This part closes the rear of a servo motor and carries its rear bearing's holder. Distances (mm) run back from the stator's rear face; angles run anticlockwise about the shaft as seen from the stator, with the power connector at 90°.

- Stator: octagon, 172 across flats. Two 6 mm pins stand 12 proud at 112.5° and 292.5° on a 170 circle. Coil ends reach 28 back, at up to 75 radius.
- Four M8 bolts on that circle, from 67.5°, pull 8 kN each; their 15 mm washers bear 67 back.
- Bearing holder, 86 back: pilot 111.97, four M5 screws on a 122 circle from 45°, 1.15 kN radially.
- The 108.6 mm rotor enters from behind.
- End cap, 86 back: four M5 on the 170 circle from 22.5°.
- Connector: seat 102 from the axis, centred 65.5 back; body 31, M3 screws 31.75 apart.
- An M5 earth screw, and a 6 mm grommet for sensor leads.
- The motor's front flange: 174 square, its lower edge 87 below the shaft's axis.
- Coolant splash; 5,000 a year.

The bracket is a deep cup with many bosses, so I cast it in A356 in a gravity die and machine only the seats. The wall is about 4 at the stator and 6 near the die's parting, 68 back; the floor is 7.

The opening is bored to 112 H7. It centres the holder and lets the rotor through with 1.7 to spare all round.

The bolt heads sit in notches open to the outside, so a tool reaches them from behind. Under each, a column runs straight to the stator face, and the clamp force doesn't bend the floor. The washer bears on 113 mm² round a 9 mm hole: 8,000 / 113 = 71 MPa, which A356 carries. Each seat is spot-faced 16 across.

A slide forms the leads' way through the connector's base, about 33 wide at its mouth. The M3 and cap-screw threads are blind, which keeps coolant out. The M8 holes run through, so liquid gasket goes under their washers and on the joint with the stator. The earth screw has its own spot-faced boss inside, for bare metal contact. A lug low on the outside reaches 87 below the axis, level with the front flange, so the motor lies level when it is set down.

The model, in build123d:

```python
"""Rear bracket.

z = 0 on the stator's rear face and z points toward the stator, so distances back from it are negative; y points to the power connector.
"""

import functools
import math
from build123d import *

REAR_L = 86
BODY_AF, BODY_EDGE = 172, 2  # the octagon across flats, and the radius of its edges
CORNER_R = 85  # tie bolts and cap screws take turns in the eight corners
TIE_ANGLES = [67.5 + 90 * k for k in range(4)]
FREE_ANGLES = [a - 45 for a in TIE_ANGLES]
REAR_DOWELS = FREE_ANGLES[1::2]
DIAGONALS = [45 + 90 * k for k in range(4)]
TIE_HOLE = 9
TIE_SEAT_D, EARTH_SEAT_D, SPOT_FACE = 16, 14, 1  # spot faces, bare of paint, under the tie bolts' washers and the earth lug
DOWEL_D = 6
DOWEL_DEPTH = 12
STOCK = 1.2  # on the machined faces of this gravity die casting
LEAD = 0.5  # lead-in chamfers
PITCH = {2: 0.4, 3: 0.5, 4: 0.7, 5: 0.8, 6: 1, 8: 1.25}
TAP_ROOM = 2.5  # pitches that a tap drill goes past the thread
FLANGE = 174
TIE_BOSS_R, DOWEL_BOSS_R = 7.5, 5.5
AXIS_HEIGHT = FLANGE / 2
REAR_PARTING, REAR_DRAFT, REAR_END_DRAFT = 68, 0.7, 5
NOTCH_R = 8  # round the tie bolts' heads
BASE_W, BASE_TOP, BASE_FOOT, POWER_HOLE = 41.5, 102, 2, 32
POWER_AT = REAR_L - 20.5
LUG_IN, LUG_OUT, LUG_T, LUG_CORNER = 33, 60, 15, 7
REAR_ROOM_AF, REAR_WALL, OPENING_D = 162.5, 7, 112
HOLDER_BOSS_R, HOLDER_BOSS_H, CAP_THREAD_L = 5.5, 6, 14
EARTH_AT = (-69, 0)
EARTH_BOSS_R = 5.5
EARTH_BOSS_H = 10
GROMMET_AT, GROMMET_HOLE, GROMMET_WEB, GROMMET_POCKET = (71.5, 0), 6, 1.5, 12
HOLDER_R = 61
POWER_SHELL = (41.3, 31.75, 34.9, 31)  # MS3102A22, 1 3/8-18 UNEF
POWER_THREAD_L = 8
UP = (Align.CENTER, Align.CENTER, Align.MIN)
DOWN = (Align.CENTER, Align.CENTER, Align.MAX)


def polar(radius, angle):
    return radius * math.cos(math.radians(angle)), radius * math.sin(math.radians(angle))


def circle_of(radius, angles):
    return [polar(radius, a) for a in angles]


def square_of(pitch):
    return [(i * pitch / 2, j * pitch / 2) for i, j in ((1, 1), (-1, 1), (-1, -1), (1, -1))]


def at_height(points, z):
    return [(x, y, z) for x, y in points]


def tan(angle):
    return math.tan(math.radians(angle))


def half_section(points):
    """A closed outline of (radius, z) points, to be revolved about z."""
    with BuildSketch(Plane.XZ) as section:
        with BuildLine():
            Polyline(*points, close=True)
        make_face()
    return section.sketch


def octagon(across, z):
    with BuildSketch(Plane.XY.offset(z)) as outline:
        RegularPolygon(across / 2, 8, major_radius=False, rotation=22.5)
        fillet(outline.vertices(), BODY_EDGE)
    return outline.sketch


def room_outline(across, z):
    """The inside of a bracket, with a boss in each corner."""
    with BuildSketch(Plane.XY.offset(z)) as outline:
        RegularPolygon(across / 2, 8, major_radius=False, rotation=22.5)
        with Locations(*circle_of(CORNER_R, TIE_ANGLES)):
            Circle(TIE_BOSS_R, mode=Mode.SUBTRACT)
        with Locations(*circle_of(CORNER_R, FREE_ANGLES)):
            Circle(DOWEL_BOSS_R, mode=Mode.SUBTRACT)
        fillet(outline.vertices(), 4)
    return outline.sketch


def pins(points, z, to, d, draft=1.5):
    """Tapered core pins, d across at z, that reach to another height."""
    with BuildPart() as cores:
        with BuildSketch(Plane.XY.offset(z)):
            with Locations(*points):
                Circle(d / 2)
        extrude(amount=to - z, taper=draft)
    return cores.part


def drilled(d, depth):
    """A blind hole down from z = 0, with the drill's point."""
    with BuildPart() as hole:
        revolve(half_section([(0, 0), (d / 2, 0), (d / 2, -depth), (0, -depth - d / 2 * tan(20))]), Axis.Z)
    return hole.part


def core_d(thread):
    return round(thread - PITCH[thread] + 0.01, 1)


def tapped(thread, depth):
    """A blind thread down from z = 0, with the tap drill's hole beyond it."""
    with BuildPart() as hole:
        Cylinder(thread / 2, depth, align=DOWN)
        add(drilled(core_d(thread), depth + TAP_ROOM * PITCH[thread]))
    return hole.part


def dowel_holes(angles):
    """Blind holes down from z = 0, each with its lead-in."""
    with BuildPart() as holes:
        with Locations(*circle_of(CORNER_R, angles)):
            add(drilled(DOWEL_D, DOWEL_DEPTH + 1))
            Cone(0, DOWEL_D / 2 + LEAD, DOWEL_D / 2 + LEAD, align=DOWN)
    return holes.part


POWER_FACE = Plane((0, BASE_TOP, -POWER_AT), x_dir=(1, 0, 0), z_dir=(0, 1, 0))


@functools.cache
def rear_room():
    """The hollow of the rear bracket, which the die's core forms."""
    floor = REAR_WALL - REAR_L
    with BuildPart() as room:
        extrude(room_outline(REAR_ROOM_AF, STOCK), floor - STOCK, taper=1.2)
        fillet(room.edges().group_by(Axis.Z)[0], 2)
        add(pins(circle_of(CORNER_R, TIE_ANGLES), floor, 4 + SPOT_FACE - REAR_PARTING, 2 * NOTCH_R + 8, 3), mode=Mode.SUBTRACT)
        add(pins(circle_of(HOLDER_R + 0.5, DIAGONALS), floor, floor + HOLDER_BOSS_H, 2 * HOLDER_BOSS_R, 4), mode=Mode.SUBTRACT)
        add(pins([EARTH_AT], floor, floor + EARTH_BOSS_H + SPOT_FACE, 2 * EARTH_BOSS_R, 3), mode=Mode.SUBTRACT)
        add(pins([GROMMET_AT], floor, GROMMET_WEB - REAR_L, GROMMET_POCKET, 5))
    return room.part


@functools.cache
def power_core():
    """What the die's slide forms: the way for the leads through the connector's base."""
    with BuildPart() as core:
        with BuildSketch(POWER_FACE.offset(STOCK)):
            Circle(POWER_HOLE / 2 + 0.7)
        extrude(amount=REAR_ROOM_AF / 2 - BASE_TOP - 6, taper=2)
    return core.part


def base_outline(y, flare=0.0):
    """The power connector's base at a height, drafted both ways from the parting."""
    half = BASE_W / 2 + flare
    side = [(half - 0.4, -REAR_L - STOCK - flare), (half, -REAR_PARTING), (half - 0.6, half - POWER_AT)]
    with BuildSketch(Plane.XZ.offset(-y)) as outline:
        Polygon(*side, *[(-x, z) for x, z in side[::-1]], align=None)
        fillet(outline.vertices().filter_by(lambda v: abs(v.X) < half - 0.1), 3 + flare)
    return outline.sketch


@functools.cache
def lug_core():
    # A pocket that lightens the lug from behind
    return pins([(LUG_OUT - 8, 8 - AXIS_HEIGHT)], -REAR_PARTING, LUG_T - 4 - REAR_PARTING, 8, 3)


@functools.cache
def rear_casting():
    back = -REAR_L - STOCK
    with BuildPart() as casting:
        extrude(octagon(BODY_AF, -REAR_PARTING), REAR_PARTING + STOCK, taper=REAR_DRAFT)
        extrude(octagon(BODY_AF, -REAR_PARTING), back + REAR_PARTING, taper=REAR_END_DRAFT)
        extrude(base_outline(BASE_TOP + STOCK), BASE_TOP - REAR_ROOM_AF / 2)
        loft([base_outline(BODY_AF / 2 - BASE_FOOT, 2 * BASE_FOOT), base_outline(BODY_AF / 2 + BASE_FOOT + 0.1, -0.1)], ruled=True)
        split(bisect_by=Plane.XY.offset(back))
        with BuildSketch(Plane.XY.offset(-REAR_PARTING)) as lug:
            Polygon((LUG_IN, -AXIS_HEIGHT), (LUG_OUT, -AXIS_HEIGHT), (LUG_OUT, -LUG_OUT), (LUG_IN, -LUG_OUT), align=None)
            fillet(lug.vertices().group_by(Axis.Y)[0].sort_by(Axis.X)[-1], LUG_CORNER)
        extrude(amount=LUG_T, taper=2)
        add(lug_core(), mode=Mode.SUBTRACT)
        add(rear_room(), mode=Mode.SUBTRACT)
        with BuildSketch(Plane.XY.offset(back)):
            with PolarLocations(CORNER_R + NOTCH_R, 4, TIE_ANGLES[0]):
                SlotCenterToCenter(2 * NOTCH_R, 2 * NOTCH_R + 1)
        extrude(amount=-back - REAR_PARTING, taper=1.7, mode=Mode.SUBTRACT)
        add(pins([(0, 0)], back, REAR_WALL - REAR_L, OPENING_D - 2 * STOCK, 3), mode=Mode.SUBTRACT)
        add(power_core(), mode=Mode.SUBTRACT)
    return casting.part


REAR_OPENING = [(OPENING_D / 2 + LEAD, -REAR_L), (OPENING_D / 2, LEAD - REAR_L), (OPENING_D / 2, REAR_WALL + HOLDER_BOSS_H + 1 - REAR_L)]
EARTH_TOP, TIE_SEAT = REAR_WALL + EARTH_BOSS_H - REAR_L, SPOT_FACE - REAR_PARTING

with BuildPart() as bracket:
    add(rear_casting())
    split(bisect_by=Plane.XY, keep=Keep.BOTTOM)
    split(bisect_by=POWER_FACE, keep=Keep.BOTTOM)
    revolve(half_section([(0, -REAR_L - 9), (FLANGE, -REAR_L - 9), (FLANGE, -REAR_L), *REAR_OPENING, (0, REAR_OPENING[-1][1])]), Axis.Z, mode=Mode.SUBTRACT)
    with Locations(*circle_of(CORNER_R, TIE_ANGLES)):
        Hole(TIE_HOLE / 2)
    with Locations(*at_height(circle_of(CORNER_R, TIE_ANGLES), TIE_SEAT)):
        Cylinder(TIE_SEAT_D / 2, REAR_L, align=DOWN, mode=Mode.SUBTRACT)
    with Locations((*EARTH_AT, EARTH_TOP)):
        Cylinder(EARTH_SEAT_D / 2, 2 * SPOT_FACE, align=UP, mode=Mode.SUBTRACT)
    add(dowel_holes(REAR_DOWELS), mode=Mode.SUBTRACT)
    with Locations(*circle_of(HOLDER_R, DIAGONALS), EARTH_AT):
        Hole(5 / 2)  # tapped M5
    with Locations(GROMMET_AT):
        Hole(GROMMET_HOLE / 2)
    with Locations(*at_height(circle_of(CORNER_R, FREE_ANGLES), -REAR_L)):
        add(tapped(5, CAP_THREAD_L), rotation=(180, 0, 0), mode=Mode.SUBTRACT)
    with Locations(POWER_FACE):
        with Locations(*square_of(POWER_SHELL[1])):
            add(tapped(3, POWER_THREAD_L), mode=Mode.SUBTRACT)

result = bracket.part
```
